- Spaces the two main plates of a robot's chassis; two stand near its front end and two near its rear.
- The plates' facing sides are 113 mm apart. An M6 × 16 screw comes through each plate, 5 mm thick below and 4 mm above, on the column's axis.
- A 3 mm dowel, 5 mm to the robot's left and 5 mm back from that axis on all four columns, locates it in each plate.
- A thin wall between wheels and electrics is screwed to its inboard face with M4, 35 and 75 mm above the lower plate.
- At the rear, a lid's M4 screw enters from behind, 56.5 mm up.
- Columns and two other frames hold the lower plate with battery and electrics, about 90 N in all, three times that in a knock.
- 4,000 a year, ideally a single version.

The load is small: even a quarter of 270 N is 68 N per column. The threads and dowels set the section.

Beside an M6 thread on the axis, a 3 mm dowel at 5 and 5 mm leaves 2.6 mm of metal toward the thread and 1.5 mm toward each outer face. That needs a 16 mm square bar. Square bar also offers flat faces for the wall and the lid without milling.

I saw it from 6061-T6 and face it to 113 mm. Each end is tapped 16 mm deep, and the dowel seats are 6.5 mm deep for a press fit. The dowels stop the column from turning while its end screws are tightened, so the side threads stay square to wall and lid.

All M4 threads run right through the bar: two across the robot and one lengthwise. The same piece therefore serves left and right, front and rear. The side threads start more than 10 mm beyond the end drillings.

The part in CadQuery (millimetres):

```python
"""Column."""

import cadquery as cq

RECESS_Z = 152
BASE_Z = 30
BASE_T = 5
MIDDLE_T = 4
BASE_TOP = BASE_Z + BASE_T
MIDDLE_Z = RECESS_Z - MIDDLE_T
BAR, END_THREAD, END_DRILL = 16, 16, 21  # square bar's width; depths of its M6 end threads and of their tap drill
COLUMN_L = MIDDLE_Z - BASE_TOP
BAR_PIN, BAR_PIN_DEPTH = (5, 5), 6.5  # a dowel beside the end screw clocks each bar
LID_SCREW_Z = (BASE_TOP + MIDDLE_Z) / 2
SPLASH_SCREWS = (35, 75)
DOWEL_D = 3
DOWEL_PRESS = 0.03


def drilled(d, drill, thread, depth):
    """A blind tapped hole below the origin: the thread, then the tap drill and its point."""
    return (
        cq.Workplane("XZ")
        .polyline([(0, 0), (0, -depth - 0.3 * drill), (drill / 2, -depth), (drill / 2, -thread), (d / 2, -thread), (d / 2, 0)])
        .close()
        .revolve(360, (0, 0), (0, 1))
    )


def square_bar(length, cross_holes, side_holes, pinned):
    """Square bar, tapped M6 at both ends, with M4 threads through it along Y and along X, and a dowel's seat in the pinned ends."""
    seat = DOWEL_D - DOWEL_PRESS
    end_hole = drilled(6, 5, END_THREAD, END_DRILL)
    pin_hole = drilled(seat, seat - 0.2, BAR_PIN_DEPTH - 0.5, BAR_PIN_DEPTH)
    bar = (
        cq.Workplane("XY")
        .box(BAR, BAR, length, centered=(True, True, False))
        .cut(end_hole.rotate((0, 0, 0), (1, 0, 0), 180))
        .cut(end_hole.translate((0, 0, length)))
        .cut(cq.Workplane("XZ").pushPoints([(0, z) for z in cross_holes]).circle(2).extrude(BAR / 2, both=True))
        .cut(cq.Workplane("YZ").pushPoints([(0, z) for z in side_holes]).circle(2).extrude(BAR / 2, both=True))
    )
    for z in pinned:
        bar = bar.cut(pin_hole.rotate((0, 0, 0), (1, 0, 0), 0 if z else 180).translate((*BAR_PIN, z)))
    return bar


COLUMN = COLUMN_L, [LID_SCREW_Z - BASE_TOP], SPLASH_SCREWS, (0, COLUMN_L)

result = square_bar(*COLUMN)
```
